A camera sits in a length of aluminium tube. Close the tube's rear end so that technicians can open it.

- The tube is 72 mm wide and 80 mm high outside, with 12 mm corner radii and a 3 mm wall.
- Four M3 threads, 9 mm deep, lie at the corners of a rectangle 32 mm wide and 69 mm high, centred on the tube.
- A rubber gasket of the tube's outline, 1 mm thick, is squeezed to 0.8 mm.
- Dust and splashes must stay out: IP54.
- The pod tilts close to other parts. Cap and screws may add 8 mm at most.
- Bare hands handle it. No load but the gasket and knocks.
- Two per robot, 200 robots a year.

Four screws must press a gasket evenly over spans of up to 69 mm, so I take a stiff flat plate, 4 mm thick. That thickness also swallows the countersunk M3 heads, which are 1.9 mm deep, and leaves 2.1 mm under them. Nothing stands out behind. An M3 x 12 screw then reaches 7.2 mm into the thread.

The plate is 73 x 81 mm with 12.5 mm corners, 0.5 mm larger than the tube all round. A small error in fitting then leaves no gasket bare.

Laser-cut 5052 sheet needs only the countersinks afterwards. Tumbling breaks the edges for hands, and powder coating follows.

The model, in FreeCAD:

```python
"""Pod rear cap. The origin lies level with the pod's tilt axis, 6 mm above the middle of tube and plate; z = 0 is the gasket's side, and z points away from the tube."""

import FreeCAD as App
import Part
from FreeCAD import Vector

CLEAR = {2: 2.4, 3: 3.4, 4: 4.5, 5: 5.5, 6: 6.6, 10: 10.5}
POD_DROP = 6
POD_W = 72
POD_H = 80
POD_R = 12
POD_CAP = 4
POD_PORTS = (32, 69)


def grid(dx, dy, z=0):
    return [Vector(x, y, z) for x in (-dx / 2, dx / 2) for y in (-dy / 2, dy / 2)]


POD_HOLES = [Vector(0, -POD_DROP, 0) + p for p in grid(*POD_PORTS)]


def rounded(w, h, r, depth, place):
    box = Part.makeBox(w, h, depth, place - Vector(w / 2, h / 2, 0))
    corners = [e for e in box.Edges if e.BoundBox.ZLength > depth / 2]
    return box.makeFillet(r, corners)


def hole(shape, places, d, depth):
    return shape.cut([Part.makeCylinder(d / 2, depth, p - Vector(0, 0, depth)) for p in places])


def countersunk(shape, places, m, depth):
    """A clearance hole for the head of ISO 10642."""
    shape = hole(shape, places, CLEAR[m], depth)
    sink = 0.62 * m
    return shape.cut([Part.makeCone(m / 2, 1.12 * m, sink, p - Vector(0, 0, sink)) for p in places])


def pod_cap():
    plate = rounded(POD_W + 1, POD_H + 1, POD_R + 0.5, POD_CAP, Vector(0, -POD_DROP, 0))
    return countersunk(plate, [p + Vector(0, 0, POD_CAP) for p in POD_HOLES], 3, POD_CAP)


result = pod_cap().removeSplitter()
Part.show(result)
```
